The drive unit of a rope trolley slides up and down on the outer face of a frame plate, which sets how hard its wheel presses on the rope. Design the fixed abutment that it's jacked up from.

- The unit's foot is a plate 6 mm thick and 16 mm wide, flat on the frame's face. Its lower edge must be raised by 12 mm.
- An M4 × 25 cap screw does the pushing, tip upward, turned from below. A thin M4 nut, 7 mm across flats, locks it.
- Two M4 threads in the frame plate, 20 mm apart, hold the part. They lie level, 5.5 mm below the foot's lowest position, with their midpoint under the foot.
- Push: 300 N.
- Quantity: 20 a year, for outdoor use.

A small threaded block is enough, milled from 6061 aluminium at 30 × 8 × 9 mm.

The thickness follows from the lock nut. Its corners reach 4.04 mm from the screw's axis, so I set the axis 4.5 mm off the frame's face, where the nut turns freely. That is still over the 6 mm foot. Equal material on the other side gives 9 mm.

The height follows from the travel. With the foot raised 12 mm, the 25 mm screw still reaches 7.5 mm below the line of the fixing screws. But a cap screw's full thread may end three pitches, 2.1 mm, short of its head. With 5 mm of block below that line, 0.4 mm would be left for the 2 mm nut, and the lift could stop 1.6 mm short, at 10.4 mm. So I let the block reach only 3 mm below the line, which takes in the nut and leaves 0.4 mm to spare. Its top lies 5 mm above the line, 0.5 mm under the lowered foot, which makes the block 8 mm high. All 8 mm of M4 thread stay engaged at both ends of travel, ample for 300 N.

Two 4.5 mm holes, 20 mm apart, take the fixing screws and pass clear either side of the thread. Only 0.75 mm of metal is left below them, but the push bears on their upper sides, where there are 2.75 mm. Button heads, 7.6 mm across, overhang the underside by 0.8 mm, clear of the nut.

The part in FreeCAD (millimetres):

```python
"""Jack block. Its back lies on z = 0, the frame plate's outer face; y runs up from midway between the two fixing threads."""

import FreeCAD as App
import Part
from FreeCAD import Vector

CLEAR = {2: 2.4, 2.5: 2.9, 3: 3.4, 4: 4.5, 5: 5.5, 6: 6.6}
JACK = (30, 8, 9)
JACK_RISE = 1  # the block's middle lies this far above its fixing screws, so that the lock nut still finds full thread at the top of the lift
JACK_SCREWS = [(-10, 0), (10, 0)]

jack = Part.makeBox(*JACK, Vector(-JACK[0] / 2, JACK_RISE - JACK[1] / 2, 0))
jack = jack.makeFillet(2, [e for e in jack.Edges if e.BoundBox.ZLength > JACK[2] / 2])

bores = [Part.makeCylinder(CLEAR[4] / 2, JACK[2] + 2, Vector(x, y, -1)) for x, y in JACK_SCREWS]
bores.append(Part.makeCylinder(4 / 2, 2 * JACK[1], Vector(0, -JACK[1], JACK[2] / 2), Vector(0, 1, 0)))

result = jack.cut(bores)
Part.show(result)
```
